This is the upper sheet of a removable hood over the batteries and power pack of a glass lifter. Distances run rearward from its front edge.

- The front edge is 493 mm above the floor. The rear edge is 890 mm behind it and 782 mm high.
- The chassis sides below follow an upward arc of 1,650 mm radius, and the hood must follow them.
- Side sheets are welded on along lines 260 mm to each side of the centre.
- A lift cylinder of 92 mm diameter passes up through the hood on the centreline. At this height its axis moves between 632 and 692 mm. A pipe on its front reaches 68 mm from the axis.
- The hood is taken off forward after a lift of 20 mm, with the cylinder in place.
- Dust and light rain; 150 a year.

The hood comes off forward past a standing cylinder, so its opening has to be a slot that is open at the rear. The slot is 124 mm wide, which leaves 16 mm on each side of the barrel. Its rounded front end lies 559 mm from the hood's front edge and clears the pipe by about 4 mm at the closest point. That is tight, and the hood must be fitted with care.

The sheet is 2 mm DC01, laser-cut flat with its slot and then rolled to 1,650 mm. A single curve needs no pressing tool. It is 520 mm wide and weighs about 7 kg, so one person can handle it.

The curve and the side sheets stiffen it. Rain can enter by the slot, so what lies beneath must stand drips.

The model, in CadQuery:

```python
"""Hood top. x runs forward from the machine's front axle and z up from the floor; the hood's front edge is at x = -215."""

import math
import cadquery as cq

SKIN = 2
BODY_FRONT = -215
HOOD_R = 1650
HOOD_CENTRE = (-1150, -867)
HOOD_REAR = -1105
HOOD_HALF = 260
HOOD_SLOT_END, HOOD_SLOT = -835, 124


def sin(a):
    return math.sin(math.radians(a))


def cos(a):
    return math.cos(math.radians(a))


def polar(r, a, about=(0, 0)):
    return about[0] + r * cos(a), about[1] + r * sin(a)


def hood_angle(x):
    return math.degrees(math.asin((x - HOOD_CENTRE[0]) / HOOD_R))


HOOD_MID = (hood_angle(HOOD_REAR) + hood_angle(BODY_FRONT)) / 2

angles = [90 - a for a in (hood_angle(HOOD_REAR), HOOD_MID, hood_angle(BODY_FRONT))]
inner = [polar(HOOD_R, a, HOOD_CENTRE) for a in angles]
outer = [polar(HOOD_R + SKIN, a, HOOD_CENTRE) for a in angles[::-1]]
sheet = (
    cq.Workplane("XZ")
    .moveTo(*inner[0])
    .threePointArc(inner[1], inner[2])
    .lineTo(*outer[0])
    .threePointArc(outer[1], outer[2])
    .close()
    .extrude(HOOD_HALF, both=True)
)

slot = hood_angle(HOOD_SLOT_END)
x, z = polar(HOOD_R, 90 - slot, HOOD_CENTRE)
lift_slot = (
    cq.Workplane(cq.Plane(origin=(x, 0, z), xDir=(cos(slot), 0, -sin(slot)), normal=(sin(slot), 0, cos(slot))))
    .center(HOOD_SLOT / 2 - 400, 0)
    .slot2D(800, HOOD_SLOT)
    .extrude(80, both=True)
)

result = sheet.cut(lift_slot)  # for the lift cylinder
```
